On a 10 mm shaft in a welding robot's wrist, one M4 screw of class 12.9, tightened to 4.5 N m, clamps a whole row of parts. This piece passes the clamping force from a bearing's inner ring to the flat face of a mitre gear, 67.5 mm above it. The ring's face is 13.7 mm across and the gear's 12.6 mm. Part of the way up, the teeth of a crossing gear come within 6.5 mm of the shaft's axis. The shaft turns at up to 4400 rpm in grease. 600 pieces a year.

The screw pulls with about 4.5 / (0.2 × 0.004) = 5.6 kN, and all of it goes through this tube. The crossing gear limits the outside: 12 mm leaves its teeth 0.5 mm. The bore is 10.2 mm, so the tube slides over the shaft without shifting it.

That leaves a wall of 0.9 mm and a section of 31 mm², which the clamping force loads to about 180 MPa. C45 stands that.

The length sets the distance between bearing and gear, so both ends are faced square at 67.5 mm. The outside stays as bright bar, and the bore is drilled from both ends because it is long for its diameter. It runs in grease and needs no coating.

The model, in build123d:

```python
"""Spacer tube. Takes the pinion screw's force from the lower bearing's inner ring to the mitre gear and the shaft's shoulder."""

from build123d import *

def outline_of(points, plane=Plane.XY):
    """A sketch through corners (u, v), or (u, v, radius) where one is rounded."""
    with BuildSketch(plane) as sketch:
        twice_area = sum(a[0] * b[1] - a[1] * b[0] for a, b in zip(points, [*points[1:], points[0]]))
        Polygon(*[p[:2] for p in (points if twice_area > 0 else points[::-1])], align=None)
        for u, v, radius in (p for p in points if len(p) == 3):
            fillet(sketch.vertices().sort_by_distance((u, v))[0], radius)
    return sketch.sketch


def turned(points, plane=Plane.XY):
    """The solid that a half section (radius, height) sweeps about the plane's normal."""
    with BuildPart() as solid:
        revolve(outline_of(points, Plane(plane.origin, x_dir=plane.x_dir, z_dir=-plane.y_dir)), Axis(plane.origin, plane.z_dir))
    return solid.part


MITRE_BACK = 16
BEARING_6900 = (10, 22, 6)
LOW_BEARING_Z = -66
MITRE_LENGTH = 8.5
SPACER_TUBE = (10.2, 12, MITRE_BACK - MITRE_LENGTH - LOW_BEARING_Z - BEARING_6900[2])


def spacer_tube_section():
    inner, outer, length = SPACER_TUBE
    return [(inner / 2, 0), (outer / 2, 0), (outer / 2, length), (inner / 2, length)]


with BuildPart() as tube:
    add(turned(spacer_tube_section()))

result = tube.part
```
